- Base of a benchtop slide stainer; everything stands on it. 200 a year.
- Datum, mm: x from mid-width, y back from the front face, z up from the bench. Underside at z = 67, on the panels' flanges.
- Room: x ±576, y 2 to 658; trims fill the front corners beyond x = ±540 up to y = 32.
- Feet, M12, threaded into 12 mm plates welded on top: x ±527, y 45 and 615. Filled machine 165 kg; on two diagonal feet, 810 N each.
- Two 30 mm box tubes, 970 long, are welded on top at y 290 and 440.
- M4 screws from below: (±562; 100, 330, 550) and (−480, 0, 480; 15). From above: (−460, −160, 120, 440; 575).
- Oven stand, M4 from below: x 325 and 415, y 53 and 211.
- A 50 mm fan at (370, 132), M3 on 40 mm pitch, draws air from below.
- Leaks collect near (−450, 624) and must run out.
- A 6.5 mm hole at (−547, 265), just behind the left panel's transfer port.

The tubes on top supply the bending stiffness, so the floor can be a flat laser-cut sheet of DC01 without folds. At 3 mm it weighs 17.5 kg. That thickness also gives the fan's M3 screws six turns of thread directly in the sheet.

The outline stops 3 mm short of the side panels. Its front corners step in to x = ±536 as far as y = 38, which clears the trims.

The 13 panel and bulkhead screws get 5.4 mm holes for M4 clinch nuts, because assembly leaves no hand free for loose nuts. The feet pass through 13 mm holes; their thread belongs in thicker metal above. The oven stand's screws have 4.5 mm clearance holes.

Four slots, 8 mm wide and 30 to 44 mm long, follow the fan's round mouth. A 10 mm hole at (−450, 624) drains leaks onto the bench, where they are seen. The sheet is powder coated after welding.

CAD program (CadQuery, mm):

```python
"""Floor."""

import cadquery as cq

T = 2  # sheet of the cabinet and the wet parts
BOTTOM, DEPTH = 65, 660
HALF, SIDE = 540, 578  # half width between the trims, and over the side panels
FLOOR_T = 3
FLOOR = BOTTOM + T + FLOOR_T
WALL = 588  # wet face of the bulkhead
FOOT_X, FOOT_INSET = 527, 45
COLUMNS = [-480 + 170 * k for k in range(6)]
OVEN_X, OVEN_ROWS = COLUMNS[-1], (74, 132, 190)
VALVE_Y = 634
OVEN_FAN = (50, 15, 40)
BOTH = (-1, 1)


def grid(x, y, dx, dy):
    return [(x + i * dx / 2, y + j * dy / 2) for i in BOTH for j in BOTH]


FEET = [(s * FOOT_X, y) for s in BOTH for y in (FOOT_INSET, DEPTH - FOOT_INSET)]
BLOWER = (OVEN_X, OVEN_ROWS[1])
SIDE_SCREWS = [(s * 562, y) for s in BOTH for y in (100, 330, 550)]
WALL_SCREWS = [(x, WALL - 13) for x in (-460, -160, 120, 440)]
FRONT_SCREWS = [(x, 15) for x in (-480, 0, 480)]
STAND_SCREWS = grid(*BLOWER, 90, 158)
BLOWER_SCREWS = grid(*BLOWER, OVEN_FAN[2], OVEN_FAN[2])
CLINCH = {3: (4.2, 6.3, 1.5), 4: (5.4, 7.9, 2), 5: (6.4, 8.7, 2)}
CLINCH_NUTS = SIDE_SCREWS + WALL_SCREWS + FRONT_SCREWS

edge, corner = SIDE - 5, HALF - 4
floor = (
    cq.Workplane("XY", origin=(0, 0, BOTTOM + T))
    .polyline([(-corner, 5), (corner, 5), (corner, 38), (edge, 38), (edge, DEPTH - 5), (-edge, DEPTH - 5), (-edge, 38), (-corner, 38)])
    .close()
    .extrude(FLOOR_T)
    .edges("|Z")
    .edges(cq.selectors.BoxSelector((-corner - 1, 37, BOTTOM), (corner + 1, 39, FLOOR + 1)))
    .fillet(2)
)
floor = (
    floor.faces(">Z")
    .workplane(origin=(0, 0, FLOOR))
    .pushPoints(FEET)
    .hole(13)
    .pushPoints([(-547, 265)])
    .hole(6.5)
    .pushPoints([(-450, VALVE_Y - 10)])  # lets a leak out from behind the splash wall
    .hole(10)
    .pushPoints([(OVEN_X, OVEN_ROWS[1] + s * 16.5) for s in BOTH])  # room air for the ovens
    .slot2D(30, 8)
    .cutThruAll()
    .pushPoints([(OVEN_X, OVEN_ROWS[1] + s * 5.5) for s in BOTH])
    .slot2D(44, 8)
    .cutThruAll()
    .pushPoints(BLOWER_SCREWS)
    .hole(3)
    .pushPoints(CLINCH_NUTS)
    .hole(CLINCH[4][0])
    .pushPoints(STAND_SCREWS)
    .hole(4.5)
)

result = floor
```
